The fixed end of a cable chain stands out in free air, beyond the tray on which the chain runs. A support must hold it from the side of a bracket plate. Datum: x outward from that plate's face, y from the chain's middle, z from the tray's top.

- Plate: two M4 threads at y = ±8, z = −26.
- Tray: 2.5 mm sheet, with a notch 34 mm wide over the first 12 mm of x. The chain must pass from support to tray without a step.
- Chain bracket: flat foot at z = 0, from x = 174 to 196; M4 bolts at x = 182.5, y = ±15.5; cable-tie bolt at x = 190, y = 0.
- The chain is 58 mm wide and lies on the support from x = 161 inward.
- Load: 20 N down at the bracket. It should give no more than 2 mm.
- 300 a year.

Stiffness decides this piece. It is a cantilever 182 mm long, and a strap 32 × 4 mm sinks by 20 × 182³ / (3 × 210,000 × 171) = 1.1 mm under 20 N. Bending of the web above its screws adds about 0.4 mm. In 2.5 mm sheet the strap alone would sink more than 4 mm. The stress is only 43 N/mm², so plain S235 will do, laser-cut, bent once and powder coated.

The width follows from the tray's notch: 32 mm in 34, so the strap lies level with the tray's top and the chain runs over without a step. Under the chain bracket it widens to 46 mm, to give the bolts at ±15.5 mm an edge.

The bent-down web carries the two M4 holes. The load pries the web about its lower edge, 8.5 mm below the screws, which puts 20 × 182 / 8.5 / 2 = 215 N on each. The corners at the free end are rounded, since cables leave the chain there.

CAD program (OpenSCAD, mm):

```openscad
/*
Y chain anchor. A strap, narrower than the chain and level with the tray, that holds the fixed end from the gusset, the brief's bracket plate.

Drawn in the robot's frame: the brief's datum lies at (-54, 220, 198.5), and its x runs toward -X here; z is up in both.
*/

$fn = 96;
eps = 0.01;

CLEARANCE_4 = 4.5;
X_WING_TOP = 80;
Y_HALF = 50;
ADAPTER = 15.5;
ADAPTER_TOP = X_WING_TOP + ADAPTER;
Y_GAP = 0.5;  // Y hangs on its dowels, clear of the adapter plate
Y_BACK = 176;
Y_HEIGHT = ADAPTER_TOP + Y_GAP + Y_HALF;
UPRIGHT = 14;
UPRIGHT_TOP = Y_HEIGHT + Y_HALF;
GUSSET = 12;
GUSSET_AT = 48;
GUSSET_FRONT = Y_BACK + UPRIGHT;
GUSSET_ANCHOR_BOLTS = [[22, 77], [38, 77]];
TRAY_SHEET = 2.5;
ARM_SHEET = 4;
BRACKET_FROM = -35;
BRACKET_TO = -13;
BRACKET_HOLES = [-21.5, 15.5];
BRACKET_TIE = -29;
TRAY_TOP = UPRIGHT_TOP + TRAY_SHEET;
start = [-215, 220];  // the chain's fixed end
GUSSET_SIDE = -GUSSET_AT - GUSSET / 2;
STRAP_HALF = 16;
PAD_HALF = 23;  // a strap widens to a pad under its chain bracket
ANCHOR_FOOT = 164;
ANCHOR_END = start.x + BRACKET_FROM - 1;

t = ARM_SHEET;
edge = GUSSET_SIDE - 2 * t;
root = TRAY_TOP - 2 * t;
pad = start.x + BRACKET_TO;
front = start.y - STRAP_HALF;
back = start.y + STRAP_HALF;

function unit(v) = v / norm(v);

// The points of an arc of radius r that rounds the corner b between a and c.
function arc(a, b, c, r) =
    let (
        u = unit(a - b),
        v = unit(c - b),
        half = acos(u * v) / 2,
        centre = b + unit(u + v) * r / sin(half),
        from = b + u * r / tan(half) - centre,
        first = atan2(from.y, from.x),
        turn = (180 - 2 * half) * sign(u.y * v.x - u.x * v.y),
        steps = ceil(abs(turn) * $fn / 360)
    )
    [for (i = [0:steps]) centre + r * [cos(first + turn * i / steps), sin(first + turn * i / steps)]];

// A profile through corners [a, b, radius]; radius 0 leaves a corner sharp.
module outline(points) {
    n = len(points);
    xy = [for (p = points) [p[0], p[1]]];
    polygon([
        for (i = [0:n - 1])
            each points[i][2] > 0
                ? arc(xy[(i + n - 1) % n], xy[i], xy[(i + 1) % n], points[i][2])
                : [xy[i]]
    ]);
}

function mirrored(half) =
    concat(half, [for (i = [len(half) - 1:-1:0]) [half[i][0], -half[i][1], half[i][2]]]);

// A hole down from the origin.
module drilled(d, depth) {
    translate([0, 0, -depth - eps])
        cylinder(d = d, h = depth + 2 * eps);
}

// A right-angle bend with an inside radius of one thickness, its ends let into the sheets by eps.
module fold(thickness, length) {
    linear_extrude(length) {
        intersection() {
            difference() {
                circle(2 * thickness);
                circle(thickness);
            }
            square(2 * thickness);
        }
        translate([thickness, -eps]) square([thickness, eps]);
        translate([-eps, thickness]) square([eps, thickness]);
    }
}

module web() {
    translate([GUSSET_SIDE - t, 0, 0])
        rotate([90, 0, 90])
            linear_extrude(t)
                outline([[front, ANCHOR_FOOT, 3], [back, ANCHOR_FOOT, 3], [back, root, 0], [front, root, 0]]);
}

module strap() {
    half = [[edge, STRAP_HALF, 0], [start.x, STRAP_HALF, 5], [pad, PAD_HALF, 5], [ANCHOR_END, PAD_HALF, 3]];
    translate([0, start.y, TRAY_TOP - t])
        linear_extrude(t)
            outline(mirrored(half));
}

// Two for the bracket, and the middle one for the cable tie.
module bracket_holes() {
    for (p = [[BRACKET_HOLES[0], BRACKET_HOLES[1]], [BRACKET_HOLES[0], -BRACKET_HOLES[1]], [BRACKET_TIE, 0]])
        translate([start.x + p.x, start.y + p.y, TRAY_TOP])
            drilled(CLEARANCE_4, t);
}

module anchor_holes() {
    for (p = GUSSET_ANCHOR_BOLTS)
        translate([GUSSET_SIDE - t, GUSSET_FRONT + p[0], ADAPTER_TOP + p[1]])
            rotate([0, -90, 0])
                drilled(CLEARANCE_4, t);
}

difference() {
    union() {
        web();
        translate([edge, back, root])
            rotate([90, 0, 0])
                fold(t, 2 * STRAP_HALF);
        strap();
    }
    anchor_holes();
    bracket_holes();
}
```
